The rear shell of a robot's screen head joins it to the column and must pass on a 200 N push on the screen. From the middle of the column top's back edge, the column is 200 mm wide, 27 deep at its sides and 44 at its crown, with M5 threads at ±85, 7.5 forward, and ±63, 31 forward, and cables rising between them; the screen's middle lies 50.5 forward and 101 up, leaning back 24 degrees. The front shell, 276 x 180, R22, with 2.5 mm walls, ends 40 behind the screen's face and has M4 threads at ±126/62 and ±126/-12 from its middle. Seen from the front, a 40 mm loudspeaker belongs at -72/50, and a stop button's 25 mm housing reaches 38.5 back at the left edge, 25 up. Indoors, 150 a year, no mould budget.

A leaning shell with an upright neck would need a costly mould with slides, so it is printed in PA12, smoothed and painted.

The shell adds 12 mm behind the front half, 52 in all, with 2.5 mm walls. The neck carries the column's outline up into it. Its floor is 8 mm thick, because it takes the push: about 14.3 N m round the column's back edge. Shared by distance, each front screw pulls 14,300 x 31/(2 x (31² + 7.5²)) = 218 N. Under an M5 head that is about 7 N/mm² on the nylon.

A slot of 46 x 18 in the floor passes the cables. A 3 mm lip with 0.5 mm of play centres the front shell, and is cut away round the stop button's housing. Four sunk screw seats, 4 mm thick, hold it.

The loudspeaker lies in a ring behind 37 holes of 3 mm, which open 262 mm².

The model, in build123d:

```python
"""Head back, drawn from the middle of the screen's face: x to the right as seen from the front, y up the screen, z out of it.
HEAD_Y, HEAD_Z, HARNESS_Y, RACK_FRONT (the column's back) and COLUMN_TOP are places on the robot: y rearward from its middle, z up from the floor.
LEFT and RIGHT are the robot's own, so they are swapped as seen from the front."""

import math
from build123d import *

LEFT = (1, 0, 0)
RIGHT = (-1, 0, 0)


def pair(x, y=0):
    return [(x, y), (-x, y)]


def turned(x, y, degrees):
    c, s = math.cos(math.radians(degrees)), math.sin(math.radians(degrees))
    return x * c - y * s, x * s + y * c


CLEAR = {3: 3.4, 4: 4.5, 5: 5.5, 6: 6.6, 8: 9}
HARNESS_SLOT = (46, 18)
HARNESS_Y = -312
RACK_FRONT = -290
COLUMN_W, COLUMN_SIDE, COLUMN_D, COLUMN_TOP, COLUMN_R = 200, 27, 44, 1038, 2
CROWN_R = ((COLUMN_W / 2) ** 2 + (COLUMN_D - COLUMN_SIDE) ** 2) / (2 * (COLUMN_D - COLUMN_SIDE))
PORTS = pair(85, -7.5) + pair(63, -31)
HEAD_W, HEAD_H, HEAD_D, HEAD_R, HEAD_EDGE = 276, 180, 52, 22, 7
HEAD_Y, HEAD_Z, HEAD_LEAN = -340.5, 1139, 24
HEAD_WALL, BEZEL_D, HEAD_LIP, HEAD_PLAY, NECK_FLOOR, NECK_H = 2.5, 40, 3, 0.5, 8, 110
HEAD_SCREWS = pair(126, 62) + pair(126, -12)
HEAD_BOSS = 10
HEAD_SCREW_SEAT = 4
STOP_AT = (25, -26)
STOP_SINK = 8
STOP_BOSS = 25
SPEAKER_AT = (-72, 50)
SPEAKER_LEDGE = 1
GRILLE_D = 3
HEAD = Plane((0, HEAD_Y, HEAD_Z), LEFT, (0, *turned(-1, 0, -HEAD_LEAN)))
NECK = Plane(HEAD.location.inverse() * Location((0, RACK_FRONT, COLUMN_TOP)))
STOP_SEAT = Plane((STOP_SINK - HEAD_W / 2, *STOP_AT), (0, 1, 0), RIGHT)


def holes(points, d, depth=None, plane=Plane.XY):
    """Holes into the plane's face: right through, or to a depth."""
    with Locations(*[plane * Pos(*p) for p in points]):
        Hole(d / 2, depth)


def moved(points, by):
    return [(x + by[0], y + by[1]) for x, y in points]


def column_outline(inset=0, side_inset=None):
    half = COLUMN_W / 2 - (side_inset or inset)
    with BuildSketch() as section:
        with Locations((0, CROWN_R - COLUMN_D)):
            Circle(CROWN_R - inset)
        with Locations((0, -inset)):
            Rectangle(2 * half, 2 * COLUMN_D, align=(Align.CENTER, Align.MAX), mode=Mode.INTERSECT)
        fillet(section.vertices(), COLUMN_R)
    return section.sketch


def head_plan(inset, z=0):
    with BuildSketch(Plane.XY.offset(z)) as plan:
        RectangleRounded(HEAD_W - 2 * inset, HEAD_H - 2 * inset, HEAD_R - inset)
    return plan.sketch


def head_form(inset=0):
    with BuildPart() as solid:
        extrude(head_plan(inset, -inset), 2 * inset - HEAD_D)
        fillet(solid.edges().filter_by(Plane.XY), HEAD_EDGE - inset)
    return solid.part


SPEAKER_D = 40  # outside diameter
SPEAKER_RIM = 2.6  # width of the gasket on the rim

outside, inside = Plane.XY.offset(-HEAD_D), Plane.XY.offset(HEAD_WALL - HEAD_D)
with BuildPart() as back:
    add(head_form())
    extrude(NECK * column_outline(), NECK_H)  # the neck carries the column's outline up into the head
    add(head_form(HEAD_WALL), mode=Mode.SUBTRACT)
    extrude(NECK.offset(NECK_FLOOR) * column_outline(HEAD_WALL), NECK_H - NECK_FLOOR, mode=Mode.SUBTRACT)
    split(bisect_by=Plane.XY.offset(-BEZEL_D), keep=Keep.BOTTOM)
    with BuildSketch(Plane.XY.offset(-BEZEL_D - HEAD_LIP)):  # the lip's root
        add(head_plan(1))
        add(head_plan(2 * HEAD_WALL - HEAD_PLAY), mode=Mode.SUBTRACT)
    extrude(amount=HEAD_LIP)
    with BuildSketch(Plane.XY.offset(-BEZEL_D)):  # the lip, which locates the bezel
        add(head_plan(HEAD_WALL + HEAD_PLAY))
        add(head_plan(2 * HEAD_WALL - HEAD_PLAY), mode=Mode.SUBTRACT)
    extrude(amount=HEAD_LIP)
    with BuildSketch(inside.offset(-1)):
        with Locations(*HEAD_SCREWS):
            Circle(HEAD_BOSS / 2 + 1)
    extrude(amount=HEAD_D - BEZEL_D - HEAD_WALL + 1)
    with BuildSketch(inside):  # seat for the loudspeaker
        with Locations(SPEAKER_AT):
            Circle(SPEAKER_D / 2 + 2)
            Circle(SPEAKER_D / 2 - SPEAKER_RIM, mode=Mode.SUBTRACT)
    extrude(amount=HEAD_LIP)
    holes([SPEAKER_AT], SPEAKER_D + 2 * HEAD_PLAY, HEAD_LIP - SPEAKER_LEDGE, inside.offset(HEAD_LIP))
    extrude(NECK * column_outline(), NECK_FLOOR)
    with Locations(*[outside * Pos(*p) * Rot(180, 0, 0) for p in HEAD_SCREWS]):
        CounterBoreHole(CLEAR[4] / 2, HEAD_BOSS / 2 - 1, HEAD_D - BEZEL_D - HEAD_SCREW_SEAT, HEAD_D - BEZEL_D)
    holes([(0, 0)], STOP_BOSS + 2 * HEAD_PLAY, STOP_SINK, STOP_SEAT.offset(STOP_SINK))  # the lip clears the stop button's well
    grille = [(0, 0)] + [turned(r, 0, 360 * k / n) for r, n in ((5, 6), (10, 12), (15, 18)) for k in range(n)]
    holes(moved(grille, SPEAKER_AT), GRILLE_D, HEAD_WALL, inside)
    with Locations(*[NECK.offset(2 * NECK_FLOOR) * Pos(*p) for p in PORTS]):
        CounterBoreHole(CLEAR[5] / 2, HEAD_BOSS / 2 - 0.3, NECK_FLOOR, 2 * NECK_FLOOR)
    with BuildSketch(NECK):
        with Locations((0, HARNESS_Y - RACK_FRONT + 4)):
            SlotOverall(*HARNESS_SLOT)
    extrude(amount=NECK_FLOOR, mode=Mode.SUBTRACT)

result = back.part
```
